This part seats the live electrode of a lightning spark gap in a steel casing at neutral, with at least 5.5 mm of surface path between the two. From the floor of the casing's 20 mm bore as datum, a 13.5 mm port leads out through 2.5 mm of steel; the electrode's head, 16.8 mm across and 2 mm thick, must have its inner face at 3.5 mm, and its 8 mm stem leaves through the port inside a cover's 10 mm hub, which reaches 1.15 mm past the datum into the bore; round the hub, a groove in the cover, 13.6 mm across, leaves 0.9 mm free beyond the port. A chamber sleeve's 16.9 mm spigot comes down to 5.05 mm and presses a seal on the head, and an O-ring round that spigot needs a flat shoulder at 7.7 mm. Arc gas at an estimated 25 MPa pushes the head toward the port, the surroundings reach 80 °C before any arc heat, and the yearly need is 30,000.

The electrode needs a seat that insulates, stands heat and carries thrust. PPS with 40% glass does all three, and the shape, a cup with a hollow nose, moulds without undercuts.

**Thrust.** 25 MPa on the 16.8 mm head is 5.5 kN. It passes straight to the steel where head and casing floor overlap, between 6.75 and 8.4 mm radius: 5,500 / 78 = 71 MPa in compression. The cup's floor is 1.5 mm thick, which puts the head's face at the required 3.5 mm.

**Surface paths.** The nose fills the port and stands 0.3 mm beyond it. From the head the path is 4.3 mm down its bore, 1.6 mm across its end and 0.3 mm back, or 6.2 mm. On the other side the cup's wall gives 4.2 mm up and 1.4 mm over its rim, or 5.6 mm.

**Seals.** The cup's 17 mm bore guides the spigot, and its flat rim is the O-ring's shoulder. A 0.3 mm chamfer keeps the cup's foot out of the casing's corner.

The model, in CadQuery:

```python
"""Insulator. Z runs along its axis into the casing's bore, whose floor lies at z = -10.7."""

import cadquery as cq

BLADE_X = 15.75
BLADE_T = 1.5
BORE_D = 20
PORT_D = 13.5
CASING_FLOOR = 2.5
INSULATOR_T = 1.5
HUB_D = 10
RING_ROOM = 1.55
GLAND = (-3, -0.5)
STEM_END = BLADE_X - BLADE_T / 2
CASING_END = 1.8 - STEM_END
BORE_END = CASING_END + CASING_FLOOR
CUP_FLOOR = BORE_END + INSULATOR_T


def turned(points):
    """A piece revolved about z from its half section."""
    return cq.Workplane("XZ").polyline(points).close().revolve(360, (0, 0), (0, 1))


SPIGOT_R = BORE_D / 2 - RING_ROOM

r, bore, nose, end = BORE_D / 2 - 0.06, HUB_D / 2 + 0.06, PORT_D / 2 - 0.08, CASING_END - 0.3

result = turned([
    (bore, end),
    (nose - 0.03, end),
    (nose, BORE_END),
    (r - 0.38, BORE_END),
    (r - 0.08, BORE_END + 0.3),
    (r, GLAND[0]),
    (SPIGOT_R + 0.12, GLAND[0]),
    (SPIGOT_R + 0.05, CUP_FLOOR),
    (bore + 0.04, CUP_FLOOR),
])
```
